- Rear half of the ball that covers a robot's right shoulder. Origin: ball centre; the halves part on the plane y = 0, y to the back.
- Inside sits a servo, its axis along y, rear face at y 22. That face has two M3 threads 25 mm toward the torso, 11 above and below the axis.
- The torso's side is at least 41 mm from the centre. The ball pitches against it from −30 to 150°.
- The arm leaves between the halves as a blade 4.5 thick and 36 wide, centred on y = 0. It swings from 6 to 122° outward from straight down. A 4.4 mm lead leaves beside it and swings with it, centred on y = 0 and 24 mm from the blade's middle, on the torso side while the arm hangs. Inside, this lead passes behind the servo's rear face, between the lower thread and the lower boss.
- The front half has 2.9 mm screw bosses 27 toward the torso, 26 above and below.
- No finger may enter where the blade moves.
- Load: touch only; the arm hangs on the servo. 100 a year.

This half shell could be moulded, but 100 a year would not pay for its tool. I print it in PA12 powder, posts and bosses included, then smooth and paint it.

The ball has a 51 mm radius and a 2.5 mm wall. Toward the torso it runs into a 42 mm radius neck that stops at least 2 mm short of the body, so it can pitch freely.

This half carries half of a 5.5 mm slit, which leaves 0.5 mm on each side of the blade and no room for a finger. At the inside of the wall the blade's half width adds about 22° to its swing at the outer end. Toward the torso the lead reaches further: its far edge, 26.2 mm from the blade's middle, adds about 33°. So the slit runs from −27 to 147°, which leaves 3° to the blade at the outer end, but less than 1° to the lead at the other.

Two posts reach in to the servo's rear face and hold the shell with M3 screws. Two more bosses pass screws forward into the front half. All the heads sit in counterbores at the back, out of a visitor's sight while the arm hangs.

The part in FreeCAD (millimetres):

```python
"""Right shoulder back."""

import math
import FreeCAD as App
import Part
from FreeCAD import Vector

WALL = 2.5  # printed shells
BALL_R, BALL_NECK_R, BALL_NECK_X, BALL_SLOT_W = 51, 42, 39, 5.5
LARGE = (16, 49, 16, 44)
LARGE_BACK_HOLES = (25, 11)
CLEAR = {2: 2.4, 2.2: 2.6, 2.5: 2.9, 2.9: 3.4, 3: 3.4, 3.5: 3.9, 4: 4.5, 5: 5.5, 6: 6.6, 8: 9}  # clearance holes
Y = Vector(0, 1, 0)
BOTH = (1, -1)


def rod(start, way, diameter, length):
    return Part.makeCylinder(diameter / 2, length, Vector(*start), way)


BALL_BOSSES = [(-27, 26), (-27, -26)]
BOSS_D = 7.5
BALL_SLOT = (-27, 147)  # angles from straight down; no finger goes into this slit


def fan(span, width, radius=90):
    """A sector about the y axis."""
    angles = [math.radians(span[0] + (span[1] - span[0]) * k / 4) for k in range(5)]
    corners = [Vector(0, -width / 2, 0)]
    corners += [Vector(radius * math.sin(a), -width / 2, -radius * math.cos(a)) for a in angles]
    return Part.Face(Part.makePolygon(corners + corners[:1])).extrude(Y * width)


def ball_body(wall):
    """The half of the ball behind y = 0."""
    radius, neck = BALL_R - wall, BALL_NECK_R - wall
    blend = math.radians(24)
    waist = Vector(-radius * math.sin(blend), 0, -radius * math.cos(blend))
    end = -BALL_NECK_X - bool(wall)
    tip = Vector(radius, 0, 0)
    arc = Part.Arc(tip, Vector(0, 0, -radius), waist).toShape()
    sides = Part.makePolygon([
        waist,
        Vector(-BALL_NECK_X + 7, 0, -neck),
        Vector(end, 0, -neck),
        Vector(end, 0, 0),
        tip,
    ])
    profile = Part.Face(Part.Wire([arc] + sides.Edges))
    return profile.revolve(Vector(0, 0, 0), Vector(1, 0, 0), 180)


def half_of(outer, room, bosses, posts=(), seat=0, size=3):
    """The back half of a shell: screws from behind draw the two halves together, and hold the back half on a servo by its posts."""
    # bosses and posts are left standing in the room
    standing = [rod((x, -60, z), Y, BOSS_D, 120) for x, z in bosses]
    standing += [rod((x, seat, z), Y, 9, 60) for x, z in posts]
    half = outer.cut(room.cut(standing))

    holes = []
    for x, z in bosses:
        holes += [rod((x, 0, z), Y, CLEAR[2.9], 60), rod((x, 5, z), Y, 6, 60)]
    for x, z in posts:
        holes += [rod((x, seat, z), Y, CLEAR[size], 60), rod((x, seat + 4, z), Y, 6.4, 60)]
    for hole in holes:
        half = half.cut(hole)
    return half


def shoulder_ball():
    posts = [(-LARGE_BACK_HOLES[0], side * LARGE_BACK_HOLES[1]) for side in BOTH]
    ball = half_of(ball_body(0), ball_body(WALL), BALL_BOSSES, posts, LARGE[3] / 2)
    return ball.cut(fan(BALL_SLOT, BALL_SLOT_W)).removeSplitter()


piece = shoulder_ball()

result = piece.mirror(Vector(0, 0, 0), Vector(1, 0, 0))
Part.show(result)
```
